The cup of a cocktail shaker that a robot arm fills, shakes and pours.

- Holds at least 500 ml; shaken at 2 g and turned upside down.
- Holder: the vessel hangs in it from above. Its top face, the datum, is 93 mm across and open inside 90 mm.
- Just below the top, an O-ring of 3 mm cord lies in an 88.8 mm bore and must centre and grip the vessel. From 3.8 mm down the bore is 85.2 mm, and further down 86 mm.
- A stud, 6 mm across and 20 mm long, bought separately, is welded centrally under the bottom. Its end must lie 132 mm below the datum, where it is held.
- Lids: a soft seal presses on the vessel's top edge with about 45 N, on a ring from 87 to 92 mm across.
- Touches food; comes out for washing. No crevices inside.
- 1,000 a year.

A drinking vessel that is washed daily should be one piece without seams, so I spin it from a disc of 304 stainless and polish it. At 0.8 mm the cup weighs about 0.22 kg, which matters on a part that is shaken.

The outside is 84 mm. That leaves the O-ring a 2.4 mm gap for its 3 mm cord, a squeeze of a fifth, and 0.6 mm of room all round in the bore below. The spun wall never has to fit the bore closely, and the vessel lifts out by hand.

It hangs by a flat rim, 92 mm across, which rests on the holder and gives the lid's seal its ring to press on. The inner edge turns over with a 2 mm radius, so the flat begins at about 86 mm, just inside the seal. The stud's place sets the depth: 112 mm inside. With a 10 mm radius at the bottom, where a sponge reaches everything, the cup holds about 590 ml.

The part in FreeCAD (millimetres):

```python
"""Vessel. z = 0 is the inside of the bottom."""

import math

import FreeCAD as App
import Part
from FreeCAD import Vector

VESSEL_D, VESSEL_WALL, VESSEL_DEEP, VESSEL_RIM = 84, 0.8, 112, 92
VESSEL_CORNER, VESSEL_FLARE = 10, 1.2

r, t = VESSEL_D / 2, VESSEL_WALL

# centres of the corner and flare arcs, shared by the inside and the outside
corner = Vector(r - t - VESSEL_CORNER, 0, VESSEL_CORNER)
flare = Vector(r + VESSEL_FLARE, 0, VESSEL_DEEP - t - VESSEL_FLARE)


def line(x1, z1, x2, z2):
    return Part.LineSegment(Vector(x1, 0, z1), Vector(x2, 0, z2)).toShape()


def arc(centre, radius, *angles):
    """Arc in the XZ plane through three angles, in degrees from +x towards +z."""
    points = [
        centre + Vector(radius * math.cos(math.radians(a)), 0, radius * math.sin(math.radians(a)))
        for a in angles
    ]
    return Part.Arc(*points).toShape()


half = Part.Wire([
    line(0, -t, corner.x, -t),
    arc(corner, VESSEL_CORNER + t, -90, -45, 0),
    line(r, corner.z, r, flare.z),
    arc(flare, VESSEL_FLARE, 180, 135, 90),
    line(flare.x, VESSEL_DEEP - t, VESSEL_RIM / 2, VESSEL_DEEP - t),
    line(VESSEL_RIM / 2, VESSEL_DEEP - t, VESSEL_RIM / 2, VESSEL_DEEP),
    line(VESSEL_RIM / 2, VESSEL_DEEP, flare.x, VESSEL_DEEP),
    arc(flare, VESSEL_FLARE + t, 90, 135, 180),
    line(r - t, flare.z, r - t, corner.z),
    arc(corner, VESSEL_CORNER, 0, -45, -90),
    line(corner.x, 0, 0, 0),
    line(0, 0, 0, -t),
])
vessel = Part.Face(half).revolve(Vector(0, 0, 0), Vector(0, 0, 1), 360)

result = vessel
Part.show(result)
```
